We need a housing ring, 400 a year, that carries the rear motor bearing of a robot joint and the board that reads its encoders. z is in mm from the mounting face, rearward positive.

In front, at z 44.5, a 97.02 spigot 2.5 long enters it without play. The bearing, 30 x 42 x 7, starts at z 47.5 and must slide under a 60 N wave spring that needs 1.5 behind it. A rotating hub neck, 33.5 across, passes through. The board's four M3 standoffs stand at z 57.5 on a 74 circle, first at 45°, with 6 mm studs.

The cover meets it at z 63 with a 97 bore, but centres itself elsewhere. It has four M2.5 screws on a 104 circle, first at 30°, reaching z 55. Four M3 x 45 screws on a 102 circle, first at 75°, must reach z 14.5. A 3 mm dowel clocks each joint, on a 103 circle: at 90° one stands 2.5 out of the piece in front, and at 180° the ring holds one that stands 2.5 into the cover.

Motor leads with a 12 x 5 plug pass near 180°, a brake lead at 270°. The outside must enter a 110 bore.

The bearing must lie true to the spigot in front, so its 42.01 seat and the 97.00 bore are turned in one chucking. The material is 6061-T6.

A web 10 thick, from z 47.5 to 57.5, holds the bearing, the spring's 1.5 and a 1.5 lip behind it. The lip is bored 35, which clears the turning neck by 0.75. The 0.01 of play in the seat lets the bearing float.

Four curved windows, 19 wide, pass the leads with their plugs on. The spokes between them are still 11 wide at the narrowest, room for the standoffs' M3 threads, 7 deep. At 270° a groove open to the axis continues the brake lead's way.

The cover's spigot is 96.92, deliberately loose by 0.08, because a tight one would fight the cover's own centring. Counterbores seat the long screws at z 59.5, with their heads below the joint. The outside is 109.7.

The part in build123d (millimetres):

```python
"""Encoder ring."""

from math import dist
from build123d import *

RING_D = 109.7  # enters a 110 bore
MOTOR_REAR_Z = 44.5
COVER_RIM_Z = 63
CLOSE = 0.01  # the bearing's play in its seat, added to the bore
COVER_SLIP = 0.08  # off the spigot, as the cover centres itself elsewhere
SEAM = 0.2
LEAD_IN = 0.3
EDGE = 0.5
PITCH = {2: 0.4, 2.5: 0.45, 3: 0.5, 4: 0.7, 5: 0.8}
CLEARANCE = {2: 2.2, 2.5: 2.9, 3: 3.4, 5: 5.5}
DOWEL_D = 3
DOWEL_TIGHT, DOWEL_HOLE = 2.98, 3.5  # the hole that keeps the pin
DOWEL_LOOSE = 3.1  # the hole that the pin enters: it only clocks the piece, which its spigot centres
DOWEL_DRILL, DOWEL_DRILL_DEPTH = 2.8, 4.2
COVER_BOLTS = (104, 4, 30)
TIE_BOLTS = (102, 4, 75)
LEAD_GROOVE = (93, 1, 270)
RING_DOWEL_REAR = (103, 1, 90)
COVER_DOWEL = (103, 1, 180)
STANDOFFS = (74, 4, 45)
WINDOWS = (71, 4, 0)
REAR_BEARING = (30, 42, 7)  # 6806
SPIGOT_D, SPIGOT_L = 97, 2.5
SPIGOT_ROOM = SPIGOT_L + 0.5
TIE_SEAT_Z = 59.5
TIE_HEAD_ROOM = 6
LEAD_GROOVE_W = 10  # open toward the axis, for the brake lead
REAR_BEARING_Z = MOTOR_REAR_Z + SPIGOT_ROOM
HUB_Z = REAR_BEARING_Z + REAR_BEARING[2]
WAVE_ROOM = 1.5
WEB_Z, WEB_BORE = 57.5, 35
RING_BORE = 93
WINDOW_W, WINDOW_ARC = 19, 40
LEAD_GROOVE_END_Z = WEB_Z + 1
COVER_THREAD, STANDOFF_THREAD = 9, 7
ENCODER_RING = (
    [(RING_D, MOTOR_REAR_Z, SEAM), (RING_D, COVER_RIM_Z, SEAM), (SPIGOT_D - COVER_SLIP, COVER_RIM_Z), (SPIGOT_D - COVER_SLIP, COVER_RIM_Z + SPIGOT_L, LEAD_IN)],
    [(SPIGOT_D, MOTOR_REAR_Z, LEAD_IN), (SPIGOT_D, REAR_BEARING_Z), (REAR_BEARING[1] + CLOSE, REAR_BEARING_Z, EDGE), (REAR_BEARING[1] + CLOSE, HUB_Z + WAVE_ROOM),
     (WEB_BORE, HUB_Z + WAVE_ROOM), (WEB_BORE, WEB_Z, LEAD_IN), (RING_BORE, WEB_Z), (RING_BORE, COVER_RIM_Z + SPIGOT_L, LEAD_IN)])


def angles(circle):
    _, count, first, *step = circle
    return [first + k * (step[0] if step else 360 / count) for k in range(count)]


def on(circle, z, facing=1):
    """The places of a hole circle on a face at z that looks rearward (1) or forward (-1)."""
    return [Rot(0, 0, angle) * Pos(circle[0] / 2, 0, z) * Rot(0 if facing > 0 else 180, 0, 0) for angle in angles(circle)]


def contours(section):
    """The outer and the inner contour of a turned section, with their chamfers worked in."""
    outer, inner = section
    loop, points = [*outer, *inner[::-1]], []
    for k, (d, z, *edge) in enumerate(loop):
        ends = [(d, z)]
        if edge:
            ends = []
            for next_d, next_z, *_ in (loop[k - 1], loop[(k + 1) % len(loop)]):
                share = edge[0] / dist((d / 2, z), (next_d / 2, next_z))
                ends.append((d + (next_d - d) * share, z + (next_z - z) * share))
        points.append(ends)
    return sum(points[:len(outer)], []), sum(points[len(outer):], [])[::-1]


def half_section(section):
    outer, inner = contours(section)
    with BuildSketch(Plane.XZ) as sketch:
        Polygon(*[(d / 2, z) for d, z in outer + inner[::-1]], align=None)
    return sketch.sketch


def tap_drill_depth(m, thread):
    return thread + 3 * PITCH[m]


def tapped_hole(m, thread, through=False):
    """A chamfered thread at each current location; a blind one runs out in its tap drill."""
    core, floor = m - PITCH[m], thread if through else tap_drill_depth(m, thread)
    wall = [(m, -thread)] if through else [(core, -floor), (core, -thread), (m, -thread)]
    with BuildPart() as hole:
        revolve(half_section(([*wall, (m, -LEAD_IN), (m + 4 * LEAD_IN, LEAD_IN)], [(0, -floor), (0, LEAD_IN)])), Axis.Z)
    add(hole.part, mode=Mode.SUBTRACT)


def dowel_hole(d):
    """A reamed hole that runs out in its pilot drill."""
    CounterSinkHole(d / 2, DOWEL_D / 2 + SEAM, DOWEL_HOLE, 90)
    Hole(DOWEL_DRILL / 2, DOWEL_DRILL_DEPTH)


def lead_groove():
    """The brake lead's way through the rings, open toward the axis."""
    with BuildSketch() as sketch:
        with Locations(*on(LEAD_GROOVE, 0)):
            SlotCenterPoint((-LEAD_GROOVE_W / 2, 0), (0, 0), LEAD_GROOVE_W)
    return sketch.sketch


with BuildPart() as ring:
    revolve(half_section(ENCODER_RING), Axis.Z)
    with BuildSketch(Plane.XY.offset(WEB_Z)):
        for angle in angles(WINDOWS):
            SlotArc(Edge.make_circle(WINDOWS[0] / 2, start_angle=angle - WINDOW_ARC / 2, end_angle=angle + WINDOW_ARC / 2), WINDOW_W)
    extrude(amount=REAR_BEARING_Z - WEB_Z, mode=Mode.SUBTRACT)
    extrude(Pos(Z=MOTOR_REAR_Z) * lead_groove(), amount=LEAD_GROOVE_END_Z - MOTOR_REAR_Z, mode=Mode.SUBTRACT)
    with Locations(*on(TIE_BOLTS, COVER_RIM_Z)):
        CounterBoreHole(CLEARANCE[3] / 2, TIE_HEAD_ROOM / 2, COVER_RIM_Z - TIE_SEAT_Z)
    with Locations(*on(COVER_BOLTS, COVER_RIM_Z)):
        tapped_hole(2.5, COVER_THREAD)
    with Locations(*on(STANDOFFS, WEB_Z)):
        tapped_hole(3, STANDOFF_THREAD)
    with Locations(*on(RING_DOWEL_REAR, MOTOR_REAR_Z, -1)):
        dowel_hole(DOWEL_LOOSE)
    with Locations(*on(COVER_DOWEL, COVER_RIM_Z)):
        dowel_hole(DOWEL_TIGHT)

result = ring.part
```
